The middle of a small servo's case must enclose the motor and circuit board, carry off the motor's heat and seal at both ends. X is from the middle of the case.

- Distance between the seal faces: 15.0 mm. The parts above and below are 40 × 20 mm, corners R1.
- A 0.6 mm rubber cord presses on each end, in a band from 37.5 × 17.5 to 39.2 × 19.2 mm.
- Motor: 16 mm diameter, axis at X 10, glued in, giving off 1.1 W in a lasting stall. A cradle on the upper part holds its inner side.
- Board: X −18.2 to 1.6, 16.4 mm wide.
- Locating lips 36.7 × 16.7 mm enter both ends, as far as X 6.35. At the upper end a 16.0 mm disc also enters, on the motor's axis.
- Four 2 mm screws run through on 34.8 × 14.8 mm. Board and lips are cut away round the two at the board's end, wherever they would lie both beyond X −15.15 and more than 5.15 mm from the middle line.
- Splashes and mud outside.
- Quantity: 100,000 a year.

Heat decides the material. Aluminium spreads 1.1 W over the whole outside, where plastic would keep it at the motor. Nothing in the brief changes along the length, so an extruded profile sawn to 15.5 mm does the job. Both ends are then milled, to 15.0 mm overall, because a 0.6 mm cord needs a flat face, and the part is anodised against water.

Round the board the wall is 1.5 mm, which covers the cord's band with 0.25 mm to spare inside. At the screws' ports it is 1.4 mm, with 0.15 mm to spare. Round the motor the bore is 16.3 mm. That leaves 0.15 mm for glue and, at the sides and end, 1.85 mm of metal. The bore is open toward the board, where the neighbour's cradle holds the motor.

Each screw gets a 2.4 mm port that opens inward. The whole inside is then one opening, formed by one core in the die, without four thin core pins. Inner corners are rounded to 0.35 mm.

CAD program (build123d, mm):

```python
"""Sleeve."""

import math
from collections import namedtuple
from build123d import *

LENGTH = 40
WIDTH = 20
CORNER_R = 1
SLEEVE_Z = 6.5
DECK_Z = 21.5
SLEEVE_WALL, MOTOR_BORE_D, CHEEK_X = 1.5, 16.3, 6.5  # the sleeve closes round the motor from its cheeks on
BORE_L, BORE_W = LENGTH - 2 * SLEEVE_WALL, WIDTH - 2 * SLEEVE_WALL
SCREW_L = 34.8
SCREW_W = 14.8
PORT_D = 2.4
PILOT_D = 1.6
PORT_R = 2.1
Stage = namedtuple("Stage", "pinion wheel module face shift addendum depth")
STAGES = [Stage(13, 59, 0.25, 1, 0.35, 1, 2.25), Stage(11, 49, 0.3, 1.8, 0.35, 1, 2.25),
          Stage(9, 36, 0.4, 3.4, 0.25, 0.9, 2), Stage(10, 30, 0.55, 5.4, 0.25, 0.9, 2)]
CENTRES = [stage.module * (stage.pinion + stage.wheel) / 2 for stage in STAGES]
OUTPUT_X = -10
CENTRE_X = OUTPUT_X + CENTRES[3]
MOTOR_X = CENTRE_X + CENTRES[0]
SCREWS = [(i * SCREW_L / 2, j * SCREW_W / 2) for i in (-1, 1) for j in (-1, 1)]


def corner_blocks(reach, radius=None):
    """The four corners of the case, each reaching so far past its screw."""
    side = LENGTH - SCREW_L + 2 * reach
    with BuildSketch() as blocks:
        with GridLocations(LENGTH, WIDTH, 2, 2):
            RectangleRounded(side, side, radius or reach)
    return blocks.sketch


def sleeve_section():
    with BuildSketch() as section:
        Rectangle(LENGTH, WIDTH)
        # the board's room and the bore that carries the motor and takes its heat
        with Locations((-BORE_L / 2, 0)):
            Rectangle(BORE_L / 2 + CHEEK_X, BORE_W, align=(Align.MIN, Align.CENTER), mode=Mode.SUBTRACT)
        add(corner_blocks(PORT_R, 0.1))
        with Locations((MOTOR_X, 0)):
            Circle(MOTOR_BORE_D / 2, mode=Mode.SUBTRACT)
        # an open screw port in each corner
        Rectangle(SCREW_L / 2, SCREW_W, align=(Align.MAX, Align.CENTER), mode=Mode.SUBTRACT)
        for x, y in SCREWS[2:]:
            with Locations(Pos(x, y) * Rot(0, 0, math.degrees(math.atan2(y, x - MOTOR_X)))):
                Rectangle(2 * PORT_D, PILOT_D, align=(Align.MAX, Align.CENTER), mode=Mode.SUBTRACT)
        with Locations(SCREWS):
            Circle(PORT_D / 2, mode=Mode.SUBTRACT)
        fillet(section.face().inner_wires()[0].vertices(), 0.35)
        RectangleRounded(LENGTH, WIDTH, CORNER_R, mode=Mode.INTERSECT)
    return section.sketch


with BuildPart() as sleeve:
    extrude(sleeve_section(), DECK_Z - SLEEVE_Z)

result = sleeve.part
```
